- Closes the gear bay of a waterproof servo, holds the upper shaft ends and fixes the servo to the model.
- Heights are from the servo's base, x from its middle.
- Below: a case 40.2 x 20.2 mm at z = 26.4, with an O-ring in its rim and two 1.4 mm dowels, 2 mm high, at (3.6, ±7.9).
- Output shaft, 5.99 mm, at x = 10. Its 10 x 2.5 mm bearing starts at z = 34.3 and takes up to 380 N at stall. Above it go an 8.8 x 0.2 mm washer and a 6 x 1 mm O-ring. A horn turns from z = 39.4 up.
- Two bushes, 3.04 x 2 mm, at x = -1 and -10.15, lower faces at 34.15.
- Gears: 17.1 mm across at x = 10 up to z = 31.6; 15.1 mm at x = -1 up to 34.05; 9.6 mm at x = -10.15 up to 30.5, then 4.4 mm up to 34.05.
- A 2.5 mm pin, 5.6 mm from the shaft axis and reaching z = 34, must stop 93 degrees each way from +x: 237 N.
- Model: 4.3 mm mounts on 49.5 x 10 mm, in a plate at most 30 mm above the servo's base.
- Four 1.6 mm screws from below at (±17.25, ±7.25), points at 33.6.
- Spray and immersion; 60,000 a year.

One moulding in PA6-GF30 can combine tabs, seats, seal groove and stops, which suits 60,000 a year. The mould parts at the tabs' underside and is gated at a tab's end, so no weld line crosses that tab's root. The melt divides round the core and meets again at the far end, so the other tab's root can have one: that is the tab to load to failure on the first shots.

The tabs are 2.4 mm thick with a gusset each, and their holes are open at the ends. The walls are 1.3 mm, which leaves the large gear about 0.2 mm a side.

The bearing seat is 9.98 mm, a light press on the outer ring. Above it a 7.65 mm groove squeezes the shaft's O-ring by 17%, and the boss closes over it at z = 38.7, 0.7 mm under the horn.

Two 1.6 mm ribs, each backed by a buttress, take the stop pin. The screws form their own thread in 1.3 mm pilots inside corner posts, which are hollowed where the gears pass. The dowel sockets are hexagons, 0.04 mm tight across the flats: they locate without play, and the flats give as the cover is pushed on.

The model, in CadQuery:

```python
"""Top cover."""

import math
import cadquery as cq

CASE_L, CASE_W, CASE_R = 40.2, 20.2, 1.2  # at the upper seam; the draft narrows it from there up
DRAFT = 0.5
UPPER_SEAM = 26.4
LEDGE = 34.8
CROWN = 37.8
BOSS_STEP = 38.5
BOSS_TOP = 38.7
CROWN_FOOT_L, CROWN_FOOT_W = 39, 18.8
CROWN_FROM, CROWN_TO, CROWN_W, CROWN_R = -16.3, 18.9, 17.4, 0.2
BOSS_D, BOSS_STEP_D = 11.5, 10.5
BOSS_RIBS, BOSS_RIB_W, BOSS_RIB_REACH = 6, 1.1, 8.4
LABEL_X, LABEL_L, LABEL_W, LABEL_DEPTH = -6.6, 12, 16, 0.3
DIMPLE_D, DIMPLE_DEPTH, PIP_D = 3, 0.3, 1
TABS_L, TAB_W, TAB_Z, TAB_T, TAB_R = 54.2, 18.6, 26.7, 2.4, 1.5
MOUNT_X, MOUNT_Y, MOUNT_D, MOUNT_MOUTH = 49.5, 10, 4.3, 2.7  # the hole pattern of a standard-size servo
GUSSET_W, GUSSET_H, GUSSET_REACH = 1.2, 1.2, 26.8
BLEND = 0.15
WALL = 1.3
RIB = 1
EAVES = 33.8
ROOF = 36.4
SCREW_X = 17.25
SCREW_Y = 7.25
SCREW_HOLE, SCREW_PILOT, SCREW_POST = 1.7, 1.3, 3.8
PEG_X, PEG_Y, PEG_D, PEG_H = 3.6, 7.9, 1.4, 2  # two dowels of the middle case locate the top cover
PEG_FIT = 0.04  # their sockets are hexagons, whose flats give this much
SHAFT_GROOVE_D = 7.65
SHAFT_GROOVE_H = 1.2
SHAFT_HOLE = 6.2
BACKUP = (6.1, 8.8, 0.2)  # bore, outside and thickness of the washer that keeps the shaft ring off the balls
SHIFT = 0.4
MOTOR_PINION = (0.3, 9, 0.35)
FIRST_PINION, SECOND_WHEEL = (0.3, 12, 0.35), (0.3, 49, -SHIFT)
THIRD_WHEEL = SECOND_WHEEL
THIRD_PINION, OUTPUT_WHEEL = (0.5, 11, 0.3), (0.5, 33, -SHIFT)
TOPPED = {MOTOR_PINION: 0.01}  # turned under size, so that the tips keep a land


def centres(pinion, wheel):
    return pinion[0] * (pinion[1] + wheel[1]) / 2


def tip_d(gear):
    module, teeth, shift = gear
    return module * (teeth + 2 + 2 * shift) - TOPPED.get(gear, 0)


OUTPUT_X = 10
CENTRE_X = OUTPUT_X - centres(THIRD_PINION, OUTPUT_WHEEL)
END_X = CENTRE_X - centres(FIRST_PINION, SECOND_WHEEL)
GEAR_ROOM = 0.2
END_FLOAT = 0.1
THIRD_Z, THIRD_FACE = 32, 2
OUTPUT_Z, OUTPUT_FACE = 26.6, 5
HUB_PROUD = 0.05
BUSH_D, BUSH_L, BUSH_BOSS, BUSH_PROUD = 3, 2, 5.4, 0.2
LEAD_IN, EDGE = 0.2, 0.1
GEARS_TOP = THIRD_Z + THIRD_FACE + HUB_PROUD
UPPER_BUSH_Z = GEARS_TOP + END_FLOAT
BEARING = (6, 10, 2.5)
UPPER_BEARING_Z = 34.3
SEAT_FIT = 0.02
RING_SHOULDER_D = 9
HOUSING_D = 12.2
STOP_D = 2.5
STOP_R = 5.6
STOP_RIB = 1.6
BUTTRESS_L, BUTTRESS_T, BUTTRESS_Y = 2.8, 1.4, 6.3  # behind each stop rib
STOP_ANGLE = 93
BACKUP_Z = UPPER_BEARING_Z + BEARING[2]
SHAFT_GROOVE_Z = BACKUP_Z + BACKUP[2]
SLOPE = math.tan(math.radians(DRAFT))
CORNERS = [(sx * SCREW_X, sy * SCREW_Y) for sx in (-1, 1) for sy in (-1, 1)]
PIN_PLACES = [(CENTRE_X, 0), (END_X, 0)]
PEGS = [(PEG_X, side * PEG_Y) for side in (-1, 1)]


def level(z):
    return cq.Workplane("XY", origin=(0, 0, z))


def rounded(length, width, radius, places=((0, 0),)):
    """Sketch of a rectangle with round corners at each of the places."""
    return cq.Sketch().push(places).rect(length, width).reset().vertices().fillet(radius)


def rim(z, inset=0):
    """Length, width and corner radius of the case at height z, or of a line inset from it, which rounds the screws."""
    inset_all = inset + SLOPE * abs(z - UPPER_SEAM)
    width = CASE_W - 2 * inset_all
    return CASE_L - 2 * inset_all, width, width / 2 - SCREW_Y if inset else CASE_R


def drafted(radius, height):
    """A cored hole that narrows from its mouth at z = 0 to that radius."""
    return cq.Solid.makeCone(radius + SLOPE * height, radius, height)


def cover_posts():
    """The top cover's screw posts and dowel bosses, hollowed where the gears pass."""
    post_places = [(sx * (SCREW_X + RIB / 2), sy * (SCREW_Y + RIB / 2)) for sx in (-1, 1) for sy in (-1, 1)]
    posts = (
        level(ROOF)
        .placeSketch(rounded(SCREW_POST + RIB, SCREW_POST + RIB, SCREW_POST / 2, post_places))
        .extrude(UPPER_SEAM - ROOF, taper=DRAFT)
        .union(
            level(ROOF)
            .placeSketch(rounded(PEG_D + 2 * RIB, PEG_D + 1.5 * RIB, RIB / 2, PEGS))
            .extrude(UPPER_SEAM - ROOF, taper=DRAFT)
        )
    )
    for x, gear, top in ((OUTPUT_X, OUTPUT_WHEEL, OUTPUT_Z + OUTPUT_FACE), (CENTRE_X, THIRD_WHEEL, THIRD_Z + THIRD_FACE)):
        hollow = drafted(tip_d(gear) / 2 + GEAR_ROOM, top + END_FLOAT + GEAR_ROOM + EDGE - UPPER_SEAM)
        posts = posts.cut(hollow.moved(cq.Location((x, 0, UPPER_SEAM))))
    return posts


def cover_room():
    """The hollow of the top cover."""
    stop_face = OUTPUT_X + STOP_R * math.cos(math.radians(STOP_ANGLE)) - STOP_D / 2
    hanging = UPPER_BUSH_Z + BUSH_PROUD
    room = (
        level(UPPER_SEAM)
        .placeSketch(
            rounded(*rim(UPPER_SEAM, WALL)),
            rounded(*rim(EAVES, WALL)).moved(cq.Location((0, 0, EAVES - UPPER_SEAM))),
            rounded(CROWN_TO - CROWN_FROM - WALL, CROWN_W - 2 * RIB, CASE_R).moved(
                cq.Location(((CROWN_FROM + CROWN_TO) / 2, 0, ROOF - UPPER_SEAM))
            ),
        )
        .loft(ruled=True)
        .cut(cover_posts())
    )

    # bearing housing and pin bosses, tied to each other and to the walls
    bosses = (
        cq.Sketch()
        .push([(OUTPUT_X, 0)])
        .circle(HOUSING_D / 2)
        .reset()
        .push(PIN_PLACES)
        .circle(BUSH_BOSS / 2)
        .rect(RIB, CASE_W)
        .reset()
        .rect(CASE_L, RIB)
        .clean()
    )
    room = room.cut(level(hanging).placeSketch(bosses).extrude(ROOF - hanging))

    # two buttressed ribs end the stop pin's half-round track
    ribs_z = OUTPUT_Z + OUTPUT_FACE + END_FLOAT + GEAR_ROOM
    ribs_h = ROOF - ribs_z
    ribs = (
        level(ROOF)
        .center(stop_face - STOP_RIB / 2, 0)
        .rect(STOP_RIB, CASE_W)
        .extrude(-ribs_h, taper=DRAFT)
        .union(
            level(ROOF)
            .pushPoints([(stop_face - (STOP_RIB + BUTTRESS_L) / 2, side * BUTTRESS_Y) for side in (-1, 1)])
            .rect(STOP_RIB + BUTTRESS_L, BUTTRESS_T)
            .extrude(-ribs_h, taper=DRAFT)
        )
        .cut(drafted(BEARING[1] / 2 + GEAR_ROOM + EDGE, ribs_h).moved(cq.Location((OUTPUT_X, 0, ribs_z))))
        .cut(drafted(tip_d(THIRD_WHEEL) / 2 + GEAR_ROOM + EDGE, ribs_h).moved(cq.Location((CENTRE_X, 0, ribs_z))))
    )
    room = room.cut(ribs)

    # bearing seat, then the rooms of the back-up washer and the shaft ring
    seat = (BEARING[1] - SEAT_FIT) / 2
    for z, radius, height in (
        (hanging, seat, BACKUP_Z - hanging),
        (BACKUP_Z, RING_SHOULDER_D / 2, BACKUP[2] + EDGE),
        (SHAFT_GROOVE_Z, SHAFT_GROOVE_D / 2, SHAFT_GROOVE_H),
        (SHAFT_GROOVE_Z, SHAFT_HOLE / 2, BOSS_TOP - SHAFT_GROOVE_Z),
    ):
        room = room.union(level(z).center(OUTPUT_X, 0).circle(radius).extrude(height))
    for z, radius, height in (
        (hanging, seat, LEAD_IN),
        (SHAFT_GROOVE_Z, SHAFT_GROOVE_D / 2, EDGE + LEAD_IN),
    ):
        room = room.union(cq.Solid.makeCone(radius + LEAD_IN, radius, height).moved(cq.Location((OUTPUT_X, 0, z))))
    pins = level(hanging).pushPoints(PIN_PLACES)
    room = room.union(pins.circle(BUSH_D / 2).extrude(BUSH_L - BUSH_PROUD))
    room = room.union(pins.eachpoint(cq.Solid.makeCone(BUSH_D / 2 + LEAD_IN, BUSH_D / 2, LEAD_IN)))

    # pilot holes of the screws, and the dowels' sockets
    depth = LEDGE - UPPER_SEAM
    screws = level(UPPER_SEAM).pushPoints(CORNERS)
    room = room.union(screws.eachpoint(drafted(SCREW_PILOT / 2 - SLOPE * depth / 2, depth)))
    room = room.union(screws.eachpoint(cq.Solid.makeCone(SCREW_HOLE / 2, SCREW_PILOT / 2, RIB)))
    sockets = level(UPPER_SEAM).pushPoints(PEGS)
    room = room.union(sockets.eachpoint(drafted(PEG_D / 2 - LEAD_IN, depth)))
    return room.union(sockets.polygon(6, (PEG_D - PEG_FIT) / math.cos(math.pi / 6)).extrude(PEG_H + RIB / 2))


tab_top, label_floor = TAB_Z + TAB_T, CROWN - LABEL_DEPTH

cover = (
    level(UPPER_SEAM)
    .placeSketch(rounded(*rim(UPPER_SEAM)))
    .extrude(LEDGE - UPPER_SEAM, taper=DRAFT)
    .faces(">Z")
    .edges()
    .fillet(BLEND)
)
crown = (
    level(LEDGE)
    .placeSketch(
        rounded(CROWN_FOOT_L, CROWN_FOOT_W, CROWN_R),
        rounded(CROWN_TO - CROWN_FROM, CROWN_W, CROWN_R).moved(
            cq.Location(((CROWN_FROM + CROWN_TO) / 2, 0, CROWN - LEDGE))
        ),
    )
    .loft(ruled=True)
)
cover = cover.union(crown)

# mounting tabs with open holes, and their gussets
tabs = (
    level(TAB_Z)
    .rect(TABS_L, TAB_W)
    .extrude(TAB_T)
    .edges("|Z")
    .fillet(TAB_R)
    .cut(level(TAB_Z).rarray(MOUNT_X, MOUNT_Y, 2, 2).circle(MOUNT_D / 2).extrude(TAB_T))
    .cut(level(TAB_Z).rarray(TABS_L, MOUNT_Y, 2, 2).rect(TABS_L - MOUNT_X, MOUNT_MOUTH).extrude(TAB_T))
    .edges("|Z")
    .filter(lambda e: abs(e.Center().x) > TABS_L / 2 - EDGE and abs(e.Center().y) < TAB_W / 2 - TAB_R - EDGE)
    .fillet(CROWN_R)
    .faces(">Z")
    .edges()
    .fillet(BLEND)
)
gussets = (
    cq.Workplane("XZ")
    .polyline(
        [
            (-GUSSET_REACH, tab_top),
            (GUSSET_REACH, tab_top),
            (CASE_L / 2 - EDGE, tab_top + GUSSET_H),
            (EDGE - CASE_L / 2, tab_top + GUSSET_H),
        ]
    )
    .close()
    .extrude(GUSSET_W / 2, both=True)
)
cover = cover.union(tabs).union(gussets)

# shaft boss in two steps, with six ribs
boss = (
    level(CROWN)
    .center(OUTPUT_X, 0)
    .circle(BOSS_D / 2)
    .extrude(BOSS_STEP - CROWN)
    .faces(">Z")
    .workplane()
    .circle(BOSS_STEP_D / 2)
    .extrude(BOSS_TOP - BOSS_STEP)
    .faces(">Z")
    .edges()
    .fillet(BLEND)
)
cover = cover.union(boss)
boss_rib = (
    cq.Workplane("XZ")
    .polyline([(BOSS_D / 2 - EDGE, CROWN), (BOSS_RIB_REACH, CROWN), (BOSS_D / 2 - EDGE, BOSS_STEP)])
    .close()
    .extrude(BOSS_RIB_W / 2, both=True)
)
for k in range(BOSS_RIBS):
    cover = cover.union(boss_rib.rotate((0, 0, 0), (0, 0, 1), k * 360 / BOSS_RIBS).translate((OUTPUT_X, 0, 0)))

# label recess, and the dimple with its pip
label = level(label_floor).placeSketch(rounded(LABEL_L, LABEL_W, CROWN_R, [(LABEL_X, 0)])).extrude(LABEL_DEPTH)
dimple_place = cq.Location((LABEL_X, 0, label_floor - DIMPLE_DEPTH))
cover = (
    cover.cut(label)
    .cut(cq.Solid.makeCone(PIP_D / 2 + LEAD_IN, DIMPLE_D / 2, DIMPLE_DEPTH).moved(dimple_place))
    .union(cq.Solid.makeCone(PIP_D / 2, PIP_D / 2 - EDGE, DIMPLE_DEPTH - EDGE).moved(dimple_place))
)

result = cover.cut(cover_room())
```
